This part is one long side of a toy robot arm's base, and joins a floor plate and a top plate, both 3 mm board centred 5.5 and 24.5 mm above the table. Measured forward from the arm's turning axis, the floor plate slides in forwards until its own slots meet the part at 56 and −99 mm, and the top plate slides in backwards until it meets it at 62 mm; a front wall's nub, 3 mm thick and 12 to 18 mm high, sits at 91.5 mm, and a rubber strip 40 mm long and 1 mm thick is stuck under the part, centred at 67.5 mm. The turret sweeps past 35 mm above the table, the front toe may carry the whole 8 N arm when it leans, and 6,000 are needed a year.

The part only has to be flat and slotted, so I laser-cut it from the same 3 mm MDF as its neighbours. All halving slots are 2.92 mm wide and grip the plates without glue.

The two lower slots open backwards and the upper one forwards, so the plates slide in from opposite ends and neither can leave the way the other came. Between −60 and 20 mm the underside steps up to 7 mm. That gap lets the rail be lowered over the floor plate and slid back into place.

The upper slot ends just under the top plate's surface, at 26 mm. I raise a fin to 34 mm there, which leaves 8 mm of wood above the slot's closed end and still passes 1 mm under the turret. The toe is flat at 1 mm height for the rubber strip. The front wall's notch is open at the front edge, so the wall can be pushed in after both plates.

The part in CadQuery (millimetres):

```python
"""Rail. A side of the base, with the fin that stands above the top plate.

Drawn lying flat: X runs forward from the arm's turning axis, Y is the height above the table, Z the board's thickness.
"""

import cadquery as cq

T = 3  # MDF; set to each batch's measured board, 2.8 to 3.2, it sizes the slots anew and leaves tabs, seats and the kerf offset as they are
H = T / 2
FIT = 0.08  # a slot is this much tighter than its tab
BOTTOM_Z, TOP_Z = 5.5, 24.5
BASE_FRONT = 93
TOP_HALVING = 62
BOTTOM_HALVING = (56, -99)
WALL_NUB = (12, 18)
RAIL_TOE = 88
SOLE_T = 1


def about(middle, size=T):
    return middle - size / 2, middle + size / 2


def notch(xs, ys):
    return (
        cq.Workplane("XY", origin=(min(xs), min(ys), 0))
        .box(abs(xs[1] - xs[0]), abs(ys[1] - ys[0]), T, centered=(False, False, True))
    )


def tight(span):
    return min(span) + FIT / 2, max(span) - FIT / 2


def slot_y(x, span):
    return notch(about(x), tight(span))


def halving_x(span, y):
    """An open slot that grips the board of the crossing piece."""
    return notch(span, about(y, T - FIT))


top, bottom = about(TOP_Z), about(BOTTOM_Z)

# Corners with a third value of 0 stay sharp, the others are rounded
outline = [
    (RAIL_TOE, SOLE_T), (BASE_FRONT, 5), (BASE_FRONT, top[0], 0), (90, top[1], 0), (76, 34), (45, 34),
    (32, top[1]), (-33, top[1]), (-36, top[0]), (-133, top[0]), (-139, bottom[1], 0),
    (-129, SOLE_T), (-68, SOLE_T), (-60, bottom[0], 0), (-60, bottom[1], 0), (20, bottom[1], 0), (20, 2.6, 0), (26, SOLE_T, 0),
]
rounded = [cq.Vector(*p) for p in outline if len(p) == 2]

result = (
    cq.Workplane("XY")
    .workplane(offset=-H)
    .polyline([p[:2] for p in outline])
    .close()
    .extrude(T)
    .edges("|Z")
    .filter(lambda e: any((e.Center() - p).Length < 0.01 for p in rounded))
    .fillet(1)
    .cut(halving_x((TOP_HALVING, 100), TOP_Z))
    .cut(halving_x((10, BOTTOM_HALVING[0]), BOTTOM_Z))
    .cut(halving_x((-160, BOTTOM_HALVING[1]), BOTTOM_Z))
    .cut(slot_y(BASE_FRONT - H, WALL_NUB))
)
```
